The floor of a drone's nose ties rails, cross member and arm blocks together from below. Positions are (sideways, forward) in mm from the craft's centre, alike on both sides. M5 fasteners enter the rails, whose outer faces stand at 172, at (157,146), (157,204) and (157,270); the cross member at (126,251), (126,277) and (62,277); and the block at (241,195), (212,265), (181,174.5), (181,272) and (228,230.5). M3 screws hold a canopy at (163,303) and (104,390), a camera bracket at (21,302) and electronics at (56,332) and (100,332); a 2.9 mm tapping screw holds the canopy's closing plate at (30,397.5). A 1/4-36 aerial jack sits at (194,216), and a camera lead drops at (0,326). Each block loads the floor with 3.4 kN sideways. Fifty a year, used outdoors.

Everything here lies in one plane, so a flat laser-cut plate does the work without a bend. I choose 2 mm 6061-T6, anodised.

The sideways load is well within its strength. Shared by five M5 screws, 3.4 kN presses each hole with 680 N / (5 x 2 mm) = 68 MPa, well under the metal's yield of 276 MPa.

The outline follows the blocks out to 253 mm each side and the canopy's edge forward to 403 mm. At the back, two tongues run on under the rails to 134 mm, so that the rearmost rail bolts also pass through the plate; between them the edge stops at 180 mm.

M5 holes are 5.5 mm and those for the smaller screws 3.4 mm, which leaves room to line up the frame. The aerial holes are 6.5 mm. A 12 mm hole takes a grommet for the camera's lead.

CAD program (CadQuery, mm):

```python
"""Front tray."""

from math import cos, radians, sin
import cadquery as cq

CLEAR = {3: 3.4, 4: 4.5, 5: 5.5, 6: 6.6, 8: 9}  # clearance holes, ISO 273 medium
SIDES = (1, -1)
BODY_X = 172
RAIL_W = 30
RAIL_X = BODY_X - RAIL_W / 2
RAIL_IN = BODY_X - RAIL_W
SOCKET_BOLTS_Y, END_BOLT_Y = (146, 204), 270
TRAY_T = 2
PLATE_START = 134
CROSS_SCREWS = [(126, 251), (126, 277), (62, 277)]
CORNER = [(BODY_X, 164), (253, 189), (217, 278), (BODY_X, 284)]
CORNER_SCREWS = [(-9, -38), (-9, 38), (-72, -34.5), (-36, 56), (-8, 0)]  # along and across the arm
AERIAL_AT = (194, 216)
SMA_HOLE = 6.5
SIDE_ROOT = (235, 233.5)
SIDE_SWEEP = 22
NOSE_ROWS = [(180, 172, 64, 82, 101, 58, 39, 136), (294, 172, 66, 82, 101, 58, 39, 136), (301, 172, 65, 82, 100, 58, 39, 135),
             (308, 170, 64, 81, 98, 58, 39, 132), (378, 138, 47, 74, 62, 57, 41, 92), (391, 125, 44, 72, 55, 57, 41, 84), (398, 106, 42, 70, 51, 57, 41, 80)]
NOSE_END, NOSE_FRAME = 402, (100, 100)
GLAND_T = 9
GLAND_SCREW_X = 30
GLAND_Y = NOSE_END - GLAND_T / 2
CANOPY_SCREWS = [(163, 303), (104, 390)]
MODULE_AT = (78, 332)
MODULE_SCREW_X = 22
CAMERA_SCREW = (21, 302)


def both_sides(half):
    """An outline from its half at +x."""
    return [*half, *((-x, y) for x, y in reversed(half))]


def corner_to_frame(along, across):
    """A point of the corner block in the frame's plan."""
    a = radians(SIDE_SWEEP)
    return SIDE_ROOT[0] + along * cos(a) - across * sin(a), SIDE_ROOT[1] + along * sin(a) + across * cos(a)


BLOCK_SCREWS = [corner_to_frame(*p) for p in CORNER_SCREWS]
PLATE_SCREWS = [*BLOCK_SCREWS, *CROSS_SCREWS]
PLATE_HOLES = [*PLATE_SCREWS, *((RAIL_X, y) for y in (*SOCKET_BOLTS_Y, END_BOLT_Y))]
PLATE_WING = [(BODY_X, PLATE_START), *CORNER]
NOSE_PLAN = [(half, y) for y, half, *_ in NOSE_ROWS[2:]]


def mirrored(points):
    return [(s * x, y) for s in SIDES for x, y in points]


COVER_HOLES = [*CANOPY_SCREWS, (GLAND_SCREW_X, GLAND_Y)]
FRONT_TRAY_PORT = (0, CAMERA_SCREW[1] + 24, 12)  # for the camera's lead

half = [(RAIL_IN - 6, NOSE_ROWS[0][0]), (RAIL_IN - 6, PLATE_START), *PLATE_WING, *NOSE_PLAN, (NOSE_FRAME[0] / 2, NOSE_END + 1)]
fittings = [*((MODULE_AT[0] + s * MODULE_SCREW_X, MODULE_AT[1]) for s in SIDES), CAMERA_SCREW]

result = (
    cq.Workplane("XY")
    .polyline(both_sides(half))
    .close()
    .extrude(TRAY_T)
    .edges("|Z")
    .fillet(2)
    .faces(">Z")
    .workplane(origin=(0, 0, 0))
    .pushPoints(mirrored(PLATE_HOLES))
    .hole(CLEAR[5])
    .pushPoints(mirrored(COVER_HOLES + fittings))
    .hole(CLEAR[3])
    .pushPoints(mirrored([AERIAL_AT]))
    .hole(SMA_HOLE)
    .pushPoints([FRONT_TRAY_PORT[:2]])
    .hole(FRONT_TRAY_PORT[2])
)
```
